- A dummy headlamp for the nose of a construction-kit truck. It has no bulb, but should look like glass.
- Datum: the flat seat it stands on. From the seat's middle rises one ABS stud, 4.8 mm in diameter and 1.7 mm high. The stud alone holds the lamp.
- Builders may press another element onto its front. In this range a plate's front face lies 3.2 mm above its seat and carries the same 4.8 × 1.7 mm stud, on the same axis.
- Other elements can stand in the next places of an 8.0 mm grid, on all four sides.
- It is pushed on and pulled off by hand many times, and knocks into obstacles when the truck drives.
- 100,000 a year.

The lamp has to be clear, and it lives with a stud forced into it. Polystyrene or acrylic could crack under that lasting stretch, so I mould it in polycarbonate.

The body is a square of 7.8 mm, which leaves 0.1 mm to each edge of its grid place, and it is 3.2 mm high. The hole underneath is 4.78 mm, so the 4.8 mm stud is gripped by 0.02 mm. It is 1.8 mm deep, 0.1 mm more than the stud, so the lamp sits down on its seat and not on the stud's end. That leaves 1.5 mm of wall at the thinnest place and 1.4 mm of roof.

The grip has to be this light. Reckoned as a ring of 7.8 mm round a solid stud, with both plastics near 2,400 MPa, the 0.09 mm of a 4.71 mm hole presses with about 14 MPa. That stretches the wall of the hole with 31 MPa, where polycarbonate bears about 14 MPa for good, and at a friction of 0.3 the lamp needs about 110 N to come off, too much for fingers. At 4.78 mm, 0.02 mm of grip gives about 7 MPa and 24 N. The fit of stud and hole together must be held to 0.01 mm either way, which keeps the stretch between about 3 and 10 MPa and the pull between 12 and 36 N.

The front carries the standard stud, which also reads as the bulb. The outer sides have 0.6° of draft toward the front. The core forms the hole, which stays straight so that it grips over its full depth. No slides are needed.

CAD program (OpenSCAD, mm):

```openscad
// Lamp.

$fn = 96;

BEAM_T = 7.8;
// stud, the hole that clutches it by 0.02 +/- 0.01, and plate
KNOB_D = 4.8;
KNOB_H = 1.7;
CLUTCH_D = 4.78;
PLATE_T = 3.2;
DRAFT = 0.6;  // degrees, on the deep walls along a mould's pull
PLAY = 0.1;  // what an element stays short of its cell
SLOPE = tan(DRAFT);
eps = 0.01;

module tile() {
    difference() {
        linear_extrude(height = PLATE_T, scale = 1 - 2 * PLATE_T * SLOPE / BEAM_T)
            square(BEAM_T, center = true);
        translate([0, 0, -eps])
            cylinder(d = CLUTCH_D, h = KNOB_H + PLAY + eps);
    }
}

module lamp() {
    union() {
        tile();
        translate([0, 0, PLATE_T - eps])
            cylinder(d = KNOB_D, h = KNOB_H + eps);
    }
}

lamp();
```
